While a circuit breaker is closed, nobody may crank it out of its cabinet. A flat rod hanging from the main shaft then stands with its foot just above a vane, and the vane can't rise to free the crank. Design the guide that keeps the foot over the vane.

- Mounting face: an upright frame wall. The rod's middle plane is parallel to it, 18.5 mm away.
- Foot: 5 mm thick, 24 mm wide along the wall, moving 32 mm up and down. It fills the band from 1 to 22 mm above the open rod's lower end in both positions.
- Vane: 4 mm thick, in the same plane. On its pins it can shift 0.5 mm away from the wall. It must stay wholly under the foot.
- The rod's upper pin swings 3 mm, which tilts the rod by up to 1.8° along the wall. While the breaker is closed, the pin is 118 mm above the foot's sole. The rod can shift 0.5 mm to each side on it, square to the wall.

A shove of 300 N on the crank drags the foot sideways by friction: 0.15 × 300 = 45 N. We need 2,000 a year for indoor cabinets.

A plate with a closed window holds the foot on all four sides and still lets it slide. I laser-cut it from 5 mm S235 and weld its straight edge to the wall.

The window is 6 × 24.6 mm. Across the foot's thickness that leaves 0.5 mm a side. The foot is 1 mm thicker than the vane, so its sole may stray 0.5 mm before the vane shows. As drawn it can stray further. While the breaker is closed, the plate's underside is 36 mm above the sole and 82 mm below the pin. A rod pushed one way on its pin and the other way in the window strays 0.5 + 1 × 36/82 = 0.94 mm at the sole, and 0.44 mm of the vane's 4 mm is then no longer under the foot. With the vane shifted the other way, 0.94 mm is bare. A narrower window can't cure that, because the vane's shift alone uses up the 0.5 mm. Before the plate is made, the foot must be thickened to 9 mm, by a 2 mm strip welded to each face over its lowest 50 mm. The window must then be 10 mm wide, and the plate must reach 29.5 mm from the wall to keep its outer strip. The sole would still stray 0.94 mm, but it would have 2.5 mm to spare on each side of the vane. That would leave 2.5 − 0.94 − 0.5 = 1.06 mm for the scatter of cutting and welding, so the whole vane would stay covered. The brief lays down a 5 mm foot, so I put this choice to the lead engineer. The window mustn't be widened before the foot is thickened, because a 5 mm foot would have 2.5 mm of play a side in it. The model below doesn't have these changes yet: it still has the 6 mm window for the 5 mm foot, and its plate still reaches 27.5 mm from the wall.

Along the wall the play is 0.6 mm in all. The rod's tilt uses 5 × tan 1.8° = 0.16 mm of it in a plate this thin, so the foot doesn't jam at mid-stroke.

The plate reaches 27.5 mm from the wall, which leaves a 6 mm strip outside the window to close the loop. Its outer corners are rounded to 6 mm. The window is masked when the frame is powder-coated, because paint would use up the play.

The part in CadQuery (millimetres):

```python
"""Lock guide. x counts from the breaker's middle, so the wall's face is at x = 55; z counts up from the plate's underside."""

import cadquery as cq

PARTITION_T = 5
INNER_X = 50
INNER_FACE = INNER_X + PARTITION_T
VANE_X = 73.5
PLATE_T = 5
LOCK_GUIDE_T = 5
LOCK_FOOT = 24

edge = VANE_X + 9

result = (
    cq.Workplane("XY", origin=(INNER_FACE, 0, 0))
    .box(edge - INNER_FACE, 40, LOCK_GUIDE_T, centered=(False, True, False))
    .edges("|Z and >X")
    .fillet(6)
    .faces(">Z")
    .workplane(origin=(VANE_X, 0, 0))
    .rect(PLATE_T + 1, LOCK_FOOT + 0.6)
    .cutThruAll()
)
```
